The customer's cockpit frame rests on three flat pads, one at each corner of the moving frame. I need the pad. x runs across the corner, y outward from the platform's centre, and the top face is z = 0.

Payload bolts, M8, go right through at (0, 192.5), (±37, 200), (0, 265) and (0, 325). Below, a 3 mm sheet layer and a 5 mm plate complete the corner. Countersunk M8 bolts at (±31, 259.5) and (±31, 327.5) hold the ball joint's fork; countersunk M6 bolts at (±63.4, 190.2) and (±48.4, 216.2) hold the beams. Nothing may stand above the top face.

The corner carries up to 4,500 N, centred on the joint at (0, 293.5). The frame is handled indoors and often re-bolted. Make 450 a year.

Flush bolt heads settle the thickness. An M8 countersink, sunk 0.2 mm below the face, is 18.3 mm across and 4.7 mm deep. In 6 mm plate that leaves 1.3 mm of straight hole beneath it; in 4 mm it would break through.

The material is S235. With the two layers below, the corner is 14 mm thick, and the fork's four bolts stand close round the load at y 293.5, so the pad itself bends little.

The outline follows the bolts: a tongue 90 mm wide out to y 341, spreading to 166 mm at y 178 where the two beams come in. The M8 countersinks keep over 4 mm to the tongue's edges. Corners are rounded by 6 and 10 mm for handling.

Payload holes are 8.4 mm, closer than usual, to place the cockpit well. The laser cuts outline and payload holes; the eight flush holes are drilled and countersunk in a jig. Powder coat covers the whole plate.

The part in build123d (millimetres):

```python
"""Mounting pad."""

import math
from build123d import *

BALL_R = 293.5
CLEAR = {3: 3.4, 4: 4.5, 5: 5.5, 6: 6.6, 8: 9, 10: 10.2}
SUNK = 0.2  # a countersunk head lies so far under the face
COUNTERSINK = {d: 2.24 * d + 2 * SUNK for d in (6, 8)}
PAD_PLATE = 6
MOUNT_HALF = [(83, 178, 10), (45, 245, 10), (45, 341, 6)]
PAYLOAD_HOLE = 8.4  # for M8 bolts through the whole corner, with nuts below
PAYLOAD_HOLES = [(0, 325), (0, 265), (0, 192.5), (37, 200), (-37, 200)]
BEAM_BOLT_R, BEAM_BOLTS = 150, (133, 163)
CLEVIS_T = 21
CLEVIS_W = 20
CLEVIS_BOLT = 34
CLEVIS_HOLES = [(s * (CLEVIS_T + CLEVIS_W / 2), BALL_R + e * CLEVIS_BOLT) for s in (1, -1) for e in (-1, 1)]


def turned(point, degrees):
    """A point of the plan, turned about the centre."""
    c, s = math.cos(math.radians(degrees)), math.sin(math.radians(degrees))
    return (point[0] * c - point[1] * s, point[0] * s + point[1] * c, *point[2:])


def both(half):
    """The corners of a symmetric outline from those of its right half."""
    return [*half, *[(-p[0], *p[1:]) for p in reversed(half)]]


def outline(corners):
    """A face through corners (x, y) or (x, y, radius)."""
    with BuildSketch() as sketch:
        Polygon(*[p[:2] for p in corners], align=None)
        for x, y, radius in (p for p in corners if len(p) > 2):
            fillet(sketch.vertices().sort_by_distance((x, y, 0))[0], radius)
    return sketch.sketch


BEAM_HOLES = [turned((s * at, BEAM_BOLT_R), 60 * s) for s in (1, -1) for at in BEAM_BOLTS]  # from each beam's own axes into the pad's x and y

with BuildPart() as pad:
    with BuildSketch():
        add(outline(both(MOUNT_HALF)))
        with Locations(*PAYLOAD_HOLES):
            Circle(PAYLOAD_HOLE / 2, mode=Mode.SUBTRACT)
    extrude(amount=-PAD_PLATE)
    for d, holes in ((8, CLEVIS_HOLES), (6, BEAM_HOLES)):
        with Locations(*holes):
            CounterSinkHole(CLEAR[d] / 2, COUNTERSINK[d] / 2, PAD_PLATE, 90)

result = pad.part
```
